- Carries the shaft of a track sprocket on the outside of a robot's hull. Distances are from the wall's outer face, outward.
- The wall is 4 mm thick with a 56.3 mm hole. Behind it a reducer's flange has a 50 mm pilot, 3 mm high, and four M5 threads on a 70 mm circle at 45°.
- The shaft brings two 6004 bearings (20 x 42 x 12), at 51 to 63 and 71 to 83 mm. It goes in from the wall side.
- A 20 x 35 x 7 lip seal keeps mud out at the far end. The sprocket's hub begins at 94 mm.
- The sprocket turns around this part: its 62 mm bore runs from 17 to 101 mm.
- Belt pull: up to 650 N across the shaft at 71 mm.
- Needed: 120 a year.

The pull lies between the bearings, so the housing must reach deep into the sprocket. A 54 mm barrel, 92 mm long, leaves 4 mm of air in the bore and 6 mm of wall over the bearings. Where it leaves the 82 x 8 mm flange, 650 N on 63 mm bends it with only about 4 MPa, so 6061-T6 is ample.

It is turned from bar. The 56 mm spigot, the 50.05 mm recess for the reducer's pilot, the 42 mm bearing bore and the 35 mm seal bore are cut in one chucking, so reducer and shaft line up through this one piece. The spigot is 3.7 mm long, shorter than the wall, so the flange seats.

The bearings slide in from the wall side against the shoulder at 83 mm, where the seal bore begins. A circlip groove just behind 51 mm holds them. Four 5.5 mm holes let the screws pass through flange and wall into the reducer.

The model, in CadQuery:

```python
"""Bearing housing."""

import cadquery as cq

CLEAR = {2.5: 2.9, 3: 3.4, 4: 4.5, 5: 5.5, 6: 6.6, 8: 9}  # ISO 273 medium
PLATE_T = 4
FLANGE_PILOT = 50
FLANGE_CIRCLE = 70
SPIGOT_D, HOUSING_D, HOUSING_L, HOUSING_FLANGE, HOUSING_FLANGE_T = 56, 54, 92, 82, 8
SHAFT_BEARING_D = 42
SHAFT_BEARING_W = 12
SHAFT_BEARINGS = (51, 71)
SEAL_D = 35

CLIP_GROOVE = {32: (33.7, 1.3, 1.2), 42: (44.5, 1.85, 1.75)}  # DIN 472: groove diameter and width, ring thickness
SPIGOT_L = PLATE_T - 0.3
HOUSING_CLIP = SHAFT_BEARINGS[0] - 0.1

seat, spigot, flange = SHAFT_BEARING_D / 2, SPIGOT_D / 2, HOUSING_FLANGE / 2
groove, width, _ = CLIP_GROOVE[SHAFT_BEARING_D]
shoulder, pilot = SHAFT_BEARINGS[1] + SHAFT_BEARING_W, FLANGE_PILOT / 2 + 0.025
body, seal = HOUSING_D / 2, SEAL_D / 2

housing = (
    cq.Workplane("XZ")
    # spigot
    .moveTo(pilot, 0.4 - SPIGOT_L)
    .lineTo(pilot + 0.4, -SPIGOT_L)
    .lineTo(spigot - 0.4, -SPIGOT_L)
    .lineTo(spigot, 0.4 - SPIGOT_L)
    .lineTo(spigot, 0)
    # flange
    .lineTo(flange, 0)
    .lineTo(flange, HOUSING_FLANGE_T - 0.6)
    .lineTo(flange - 0.6, HOUSING_FLANGE_T)
    .lineTo(body + 2, HOUSING_FLANGE_T)
    .tangentArcPoint((body, HOUSING_FLANGE_T + 2), relative=False)
    # body and seal bore
    .lineTo(body, HOUSING_L - 1)
    .lineTo(body - 1, HOUSING_L)
    .lineTo(seal + 0.6, HOUSING_L)
    .lineTo(seal, HOUSING_L - 0.6)
    .lineTo(seal, shoulder)
    # bearing seat and clip groove
    .lineTo(seat, shoulder)
    .lineTo(seat, HOUSING_CLIP)
    .lineTo(groove / 2, HOUSING_CLIP)
    .lineTo(groove / 2, HOUSING_CLIP - width)
    .lineTo(seat, HOUSING_CLIP - width)
    .lineTo(seat, 1)
    .lineTo(seat + 1, 0)
    .lineTo(pilot, 0)
    .close()
    .revolve(360, (0, 0), (0, 1))
)

bolt_holes = (
    cq.Workplane("XY")
    .polarArray(FLANGE_CIRCLE / 2, 45, 360, 4)
    .circle(CLEAR[5] / 2)
    .extrude(HOUSING_FLANGE_T)
)

result = housing.cut(bolt_holes)
```
